The middle bay of a soldering machine has a welded frame, and this rail joins two of its corner posts along the machine. The posts are 60 mm square, with corners rounded to 12 mm, and their facing sides stand 2,300 mm apart. The same rail is used at floor, deck and roof level on both sides, 600 a year. At deck level, measured from one end, cross rails 60 mm square meet its side at 1,010 and 1,790 mm and bring down 2 kN and 1.5 kN from a heavy deck. The worst place is at floor level: while the machine is rolled, a caster under the middle pushes the rail up with 4.4 kN. At that level a sheet floor is welded on top of the rail, and the caster's plate under its middle. The rail must lie flush with the posts. The whole frame is welded, then powder-coated and baked.

The rail is a beam between two welds, so I saw it from standard S235 square tube, 60 x 60 x 4 mm and 2,300 mm long. The 60 mm side lies flush with the posts and is as high as the cross rails. Round corners leave gaps that the welds must fill: 1 to 8 mm at the top and bottom walls of the deck's cross rails, and 3 to 12 mm where this rail's upright walls meet the posts.

Taken as hinged at its ends, the rail carries 4.4 x 2.3/4 = 2.53 kN·m over the caster. With a section modulus of 13.9 cm³ at the vent hole that is 182 N/mm², against a yield of 235. The welded ends lower it further.

Both ends are closed by the posts. One 4 mm hole through a single wall at mid-length lets the air out while the coating is baked. As the rail is placed now, the hole looks up, and at floor level the sheet floor covers it. Before welding, the rail must be turned a quarter, so that the hole looks in toward the middle of the machine, where it is free at all three levels. The stress over the caster then falls to 174 N/mm². Nothing is screwed to this rail, so 4 mm of wall is enough and it needs no threads.

The part in FreeCAD (millimetres):

```python
"""Solder long rail. It runs along z with the origin at mid-length, so the end that the brief measures from lies at z = -1150. The vent is in the +y wall."""

import FreeCAD as App
import Part
from FreeCAD import Vector

LENGTH = 5880
SKIN_DEPTH = 20
BAYS = {"Ribbon": (SKIN_DEPTH, 1200), "Solder": (1200, 3620), "Unload": (3620, LENGTH - SKIN_DEPTH)}  # the frames along x
TUBE, TUBE_WALL, TUBE_R, VENT_D = 60, 4, 8, 4


def extent(span):
    low, high = span
    return high - low


def slab(u, v, length, radius):
    """A rectangle with round corners, extruded."""
    box = Part.makeBox(u, v, length, Vector(-u / 2, -v / 2, -length / 2))
    corners = [e for e in box.Edges if e.BoundBox.ZLength > length / 2]
    return box.makeFillet(radius, corners)


def box_tube(width, height, wall, length, radius):
    outside = slab(width, height, length, radius)
    inside = slab(width - 2 * wall, height - 2 * wall, length, radius - wall)
    return outside.cut(inside)


def rail_tube(length, wall=TUBE_WALL, radius=TUBE_R):
    """Welded shut at both ends, so it has a vent."""
    tube = box_tube(TUBE, TUBE, wall, length, radius)
    vent = Part.makeCylinder(VENT_D / 2, TUBE, Vector(0, 0, 0), Vector(0, 1, 0))
    return tube.cut(vent)


result = rail_tube(extent(BAYS["Solder"]) - 2 * TUBE)
Part.show(result)
```
